We need a removable cover for the belt drive on the left side of a robot's shoulder. It must keep out dust, hosed water (IPX5) and a dip of half an hour under 1 m of water (IP67), and look finished, as it is the arm's most visible side. Measure x forward from the base axis, z up from the floor, y left from the middle plane, in mm.

The casting's flat land lies at y = 84. Its outline has a round top of radius 69 about (50, 345) and a foot from x = −68.5 to 67 at z = 203.5. Between them its front edge is hollowed to a radius of 100 about (170, 225), and its rear edge bulges to a radius of 218 about (150, 212). Seven M4 threads stand at (x, z) = (62, 208.5), (76, 271), (113, 334), (84, 399), (9, 394), (−44, 300) and (−63.5, 208.5).

Inside, two pulleys about 60 across turn at (50, 345) and (−20, 245), and reach y = 92. Users want two M4 threads outside, 25 apart near (0, 278), for light cable clamps. The cover carries no other load. Yearly need: 1,500.

A domed shell with no structural load, wanted 1,500 times a year in a finished colour, suits injection moulding in PC-ABS. The dome's wall is nominally 2.5 mm.

The crown rises to about 106 mm from the middle plane. Over the upper pulley its inside stands at 96 or more, at least 4 mm clear of the drive.

The rim sits on closed-cell foam, 1.2 mm as cut and squeezed to 0.8. Plastic under a screw head would creep and lose the seal, so each of the seven screws passes a 5.6 mm hole for a steel bush. The bush takes the screw's load and sets the foam's squeeze. The ledge round it is 2.5 mm thick.

Each screw sits in a slot that is open through the rim and drafted 1.5°, so the mould needs no side action there. Two round bosses, 2 mm proud, have 5 mm holes for M4 inserts for the user's clamps.

The model, in build123d:

```python
"""Left shoulder cover."""

import math
from collections import namedtuple
from functools import cache
from itertools import accumulate
from build123d import *

FRONT = (1, 0, 0)
LEFT = (0, 1, 0)
RIGHT = (0, -1, 0)
UP = (0, 0, 1)
J2_X, J2_Z = 50, 345
UPPER_ARM = 330
FOREARM = 340
CAP_HEAD = {3: (5.5, 2.5), 4: (7, 3), 5: (8.5, 4), 6: (10, 5), 8: (13, 6), 10: (16, 8)}  # ISO 4762: head, key
DRAFT = 1.5
COVER_WALL = 2.5
GASKET = 0.8
DEEP_GASKET = 2
LEDGE = 2.5
LIMITER = {3: (4.6, 3.3), 4: (5.6, 4.3)}  # the steel bush in that ledge, which takes the screw's load and sets the foam's squeeze
SCREW_LAND = 5
INSERT_D, INSERT_L, INSERT_BOSS = 5, 6, (9, 2)  # the boss round it, and how far that stands proud


def polar(r, angle, about=(0, 0)):
    return about[0] + r * math.cos(math.radians(angle)), about[1] + r * math.sin(math.radians(angle))


def both(spots):
    """Spots and their images across the first axis."""
    return [(a, s * b) for a, b in spots for s in (1, -1)[:1 + bool(b)]]


J2_AT = (J2_X, J2_Z)
DISC_Z = (190, 202)
SHOULDER_SEAM = 84
SHOULDER_BACK = [(170, 225, -100), (*J2_AT, 69), (150, 212, 218)]
SHOULDER_RIM = [(62, 208.5, 5), *SHOULDER_BACK, (-63.5, 208.5, 5)]
SHOULDER_CROWN = [(58, 210, 5), (170, 225, -107), (*J2_AT, 57), (150, 212, 210), (-57, 210, 5)]
SHOULDER_SCREWS = [(62, 208.5), (76, 271), polar(64, -10, J2_AT), polar(64, 58, J2_AT), polar(64, 130, J2_AT), (-44, 300), (-63.5, 208.5)]
SHOULDER_INSERTS = [(13, 278), (-12, 278)]
SHOULDER_TOP = 106
SHOULDER_CREASE = (152, 196, 138, 0.31)  # centre, radius, slope of the facet inside it
J3_AT = (0, UPPER_ARM)
ARM_SEAM = 87
ARM_TOP = [(444, 205, -400), (*J3_AT, 57), (533, 205, 600)]
ARM_RIM = [(2, 140, 43), *ARM_TOP, (-15, 148, 51.5)]
ARM_CROWN = [(2, 140, 34), (444, 205, -408), (*J3_AT, 47), (533, 205, 592), (-15, 148, 43.5)]
ARM_SCREWS = [(40.5, 143), (52.5, UPPER_ARM), (0, 382.5), (-52.5, UPPER_ARM), (-62, 152), (-13, 101.5)]
ARM_INSERTS = [(-15, 194), (-54, 194)]
ARM_CROWN_TOP = 106
ARM_CREASE = (500, 125, 500, 0.24)
J5_AT = (FOREARM, 0)
FOREARM_BACK = 91.5
FOREARM_SEAM = 52
FOREARM_R = 40
FOREARM_BELLY = (190, 51, 600)  # where it is highest at the seam, how high, and the radius of that sweep
FOREARM_SCREWS = both([(FOREARM + 36, 0), (96.5, 0), (336, 36), (262, 42.5), (190, 46.5), (106, 41.5)])
FOREARM_INSERTS = [(259, 24), (235, 24)]
FOREARM_TOP, FOREARM_STEP = 68, 3
FOREARM_CREASE = (110, -198, 234, -0.33)
DIMPLE_AT, DIMPLE = (288, 2), (26, 14, 2.2)


def wrap(circles, inset=0.0):
    """The arcs (start, middle, end) of an outline; straight tangents join them."""
    circles = [(x, y, r - inset) for x, y, r in circles]
    leave = [math.atan2(b[1] - a[1], b[0] - a[0]) - math.acos((a[2] - b[2]) / math.dist(a[:2], b[:2])) for a, b in zip(circles, circles[1:] + circles[:1])]
    arcs = []
    for (x, y, r), first, last in zip(circles, leave[-1:] + leave, leave):
        turn = (last - first) % math.tau - (math.tau if r < 0 else 0)
        arcs.append([(x + r * math.cos(first + turn * t), y + r * math.sin(first + turn * t)) for t in (0, 0.5, 1)])
    return arcs


def outline(circles, inset=0.0):
    arcs = wrap(circles, inset)
    edges = [e for arc, then in zip(arcs, arcs[1:] + arcs[:1]) for e in (Edge.make_three_point_arc(*arc), Edge.make_line(arc[2], then[0]))]
    return Face(Wire(edges))


def side(y):
    """The plane of a side view at y."""
    return Plane.XZ.offset(-y)


def faceted(crown, crease):
    """The height of a facet that falls away from a crown inside the circle of its crease (outside, if the slope is negative)."""
    cx, cz, r, slope = crease

    def height(x, z):
        far = math.dist((x, z), (cx, cz))
        return crown(cx + (x - cx) * r / far, cz + (z - cz) * r / far) - slope * (r - far)
    return height


def crowned(rim, crown, seam, heights, wall=0.0):
    """A cover's body on the left side: a rounded band rises from the rim at the seam to the crown's outline, under its heights:
    the crown, a facet that falls away from it, and maybe a lower face that the facet ends on. With wall, it is the room inside."""
    def trace(circles, counts=None):
        arcs = wrap(circles, wall)
        edges = [e for arc, then in zip(arcs, arcs[1:] + arcs[:1]) for e in (Edge.make_three_point_arc(*arc), Edge.make_line(arc[2], then[0]))]
        counts = counts or [max(round(e.length / 9), 3 if e.geom_type == GeomType.CIRCLE else 1) for e in edges]
        return [e @ (k / n) for e, n in zip(edges, counts) for k in range(n)], counts

    outer, counts = trace(rim)
    inner = trace(crown, counts)[0]
    inner = [b + (a - b) * min(0.6 * wall / (a - b).length, 0.3) for a, b in zip(outer, inner)]
    knots = [0, *accumulate((b - a).length for a, b in zip(outer, outer[1:] + outer[:1]))]
    tops = [min(heights[0](p.X, p.Y), max(h(p.X, p.Y) for h in heights[1:])) - wall for p in inner]
    rings = [Wire([Edge.make_spline([(a.X + (b.X - a.X) * f, seam + (top - seam) * g, a.Y + (b.Y - a.Y) * f) for a, b, top in zip(outer, inner, tops)], periodic=True, parameters=knots)])
             for f, g in ((0, 0), (0.09, 0.31), (0.28, 0.59), (0.58, 0.82), (1, 1), (1.45, 1.16))]
    band = Shell.make_loft(rings)
    low, high = band.edges().filter_by(lambda e: e.is_closed).sort_by(Axis.Y)
    lid = Wire([Edge.make_spline([(a.X + (b.X - a.X) * 1.5, max(tops) + 15, a.Y + (b.Y - a.Y) * 1.5) for a, b in zip(outer, inner)], periodic=True, parameters=knots)])
    box = band.bounding_box()

    def above(height, past):
        grid = [[Vector(x := box.min.X - past + (box.size.X + 2 * past) * i / 12, height(x, z := box.min.Z - past + (box.size.Z + 2 * past) * k / 12) - wall, z) for k in range(13)] for i in range(13)]
        return Solid.extrude(Face.make_surface_from_array_of_points(grid, tol=0.02), (0, 200, 0))

    with BuildPart() as body:
        add(Solid(Shell([Face(Wire([low])), *band.faces(), *Shell.make_loft([Wire([high]), lid], ruled=True).faces(), Face(lid)])).fix())
        add(above(heights[0], 3), mode=Mode.SUBTRACT)
        add(above(heights[1], 3) & above(heights[2], 5) if heights[2:] else above(heights[1], 3), mode=Mode.SUBTRACT)
    return body.part


def shell_between(outside, room, seam):
    """The moulding between an outside and the room in it, which both stand on the plane of their seam."""
    (land,), (mouth,) = [body.faces().filter_by(GeomType.PLANE).filter_by(lambda f: abs(seam.to_local_coords(f.center()).Z) < 0.01) for body in (outside, room)]
    faces = [f for body, flat in ((outside, land), (room, mouth)) for f in body.faces() if not f.is_same(flat)]
    return Solid(Shell(faces + list((land - mouth).faces()))).fix()


def seat(at, way, across=None):
    """A place at a point with its z along a way."""
    return Plane(at, across or (LEFT if way[0] else FRONT), way).location


def at_y(y, spots):
    return [(x, y, z) for x, z in spots]


def rods(starts, way, d, length, taper=0.0):
    """Round bars from those points along a way, d across where they start."""
    bar = Solid.make_cone(d / 2, d / 2 - length * math.tan(math.radians(taper)), length) if taper else Solid.make_cylinder(d / 2, length)
    return [seat(p, way) * bar for p in starts]


def corners(sizes, about=(0, 0)):
    return [(about[0] + s * sizes[0] / 2, about[1] + t * sizes[1] / 2) for s, t in ((1, -1), (1, 1), (-1, 1), (-1, -1))]


def panel(sizes, r, about=(0, 0)):
    return [(*p, r) for p in corners((sizes[0] - 2 * r, sizes[1] - 2 * r), about)]


def forearm_side(back, corner=6, swell=0.0, inset=0.0):
    x, high, r = FOREARM_BELLY
    upper = [(x, high - r, r + 8.5 * swell - inset), (back + corner, 46 - corner - 0.7 * inset, corner + 8.5 * swell)]
    return [(*J5_AT, FOREARM_R + 2.2 * swell - inset), *upper, *[(x, -z, r) for x, z, r in upper[::-1]]]


def shoulder_crown(x, z):
    up = (z - DISC_Z[1]) / (J2_Z - DISC_Z[1])
    return SHOULDER_TOP - 4.5 * up ** 2 - (x - 42 * up ** 2) ** 2 / (240 + 380 * max(up, 0))


def arm_crown(x, z):
    return ARM_CROWN_TOP - x ** 2 / 560 - (z - 240) ** 2 / 3200


def forearm_crown(x, z):
    return FOREARM_TOP - (x - 290) ** 2 / 5000 - z ** 2 / 700


def forearm_swelling(x, z):
    return forearm_crown(x, z) + FOREARM_STEP


Cover = namedtuple("Cover", "rim crown seam heights screws m inserts gap", defaults=(GASKET,))
COVERS = {
    "shoulder": Cover(SHOULDER_RIM, SHOULDER_CROWN, SHOULDER_SEAM + GASKET, (shoulder_crown, faceted(shoulder_crown, SHOULDER_CREASE)), SHOULDER_SCREWS, 4, SHOULDER_INSERTS),
    "upper arm": Cover(ARM_RIM, ARM_CROWN, ARM_SEAM + DEEP_GASKET, (arm_crown, faceted(arm_crown, ARM_CREASE)), ARM_SCREWS, 4, ARM_INSERTS, DEEP_GASKET),
    "forearm": Cover(forearm_side(FOREARM_BACK + 0.5), forearm_side(FOREARM_BACK + 20, inset=8), FOREARM_SEAM + GASKET,
                     (forearm_swelling, faceted(forearm_swelling, FOREARM_CREASE), forearm_crown), FOREARM_SCREWS, 3, FOREARM_INSERTS)}


def insert_tops(cover):
    return [(x, min(cover.heights[0](x, z), max(h(x, z) for h in cover.heights[1:])) + INSERT_BOSS[1], z) for x, z in cover.inserts]


def outward(rim, screws):
    """A place at each screw, with its x toward the rim."""
    edge = outline(rim).outer_wire()
    return [Plane(Vector(spot), edge.distance_to_with_closest_points(spot)[1] - Vector(spot), UP).location for spot in screws]


def notches(rim, screws, width):
    """A slot from each screw out through the rim."""
    return [at * outline([(0, 0, width / 2), (12, 0, width / 2 + 1.5)]) for at in outward(rim, screws)]


def dimple(grow=0.0):
    long, high, deep = DIMPLE
    with BuildPart() as dish:
        extrude(side(FOREARM_TOP - deep - grow) * outline(panel((long - 4 + grow, high - 4 + grow), (high - 4.1 + grow) / 2, DIMPLE_AT)), amount=deep + grow + 1, dir=LEFT, taper=-40)
    return dish.part


@cache
def cover_outside(link):
    cover = COVERS[link]
    with BuildPart() as outside:
        add(crowned(*cover[:4]))
        extrude([side(cover.seam + LEDGE) * s for s in notches(cover.rim, cover.screws, CAP_HEAD[cover.m][0] + 1)], amount=25, dir=LEFT, taper=-DRAFT, mode=Mode.SUBTRACT)
        add(rods(at_y(cover.seam - 1, cover.screws), LEFT, LIMITER[cover.m][0], LEDGE + 2), mode=Mode.SUBTRACT)
        add(rods(insert_tops(cover), RIGHT, INSERT_BOSS[0], INSERT_L, -2 * DRAFT))
        add(rods([(x, y - INSERT_L, z) for x, y, z in insert_tops(cover)], LEFT, INSERT_D, INSERT_L + 3), mode=Mode.SUBTRACT)
        if link == "forearm":
            add(dimple(), mode=Mode.SUBTRACT)
    return outside.part


@cache
def cover_room(link):
    cover = COVERS[link]
    with BuildPart() as room:
        add(crowned(*cover[:4], COVER_WALL))
        extrude([side(cover.seam - 1) * s for s in notches(cover.rim, cover.screws, CAP_HEAD[cover.m][0] + SCREW_LAND)], amount=25, dir=LEFT, taper=-DRAFT, mode=Mode.SUBTRACT)
        add(rods([(x, y - INSERT_L - 1.5, z) for x, y, z in insert_tops(cover)], LEFT, INSERT_D + 4, INSERT_L + 3, -DRAFT), mode=Mode.SUBTRACT)
        if link == "forearm":
            add(dimple(COVER_WALL), mode=Mode.SUBTRACT)
    return room.part


@cache
def make_left_cover(link):
    with BuildPart() as cover:
        add(shell_between(cover_outside(link), cover_room(link), side(COVERS[link].seam)))
    return cover.part


result = make_left_cover('shoulder')
```
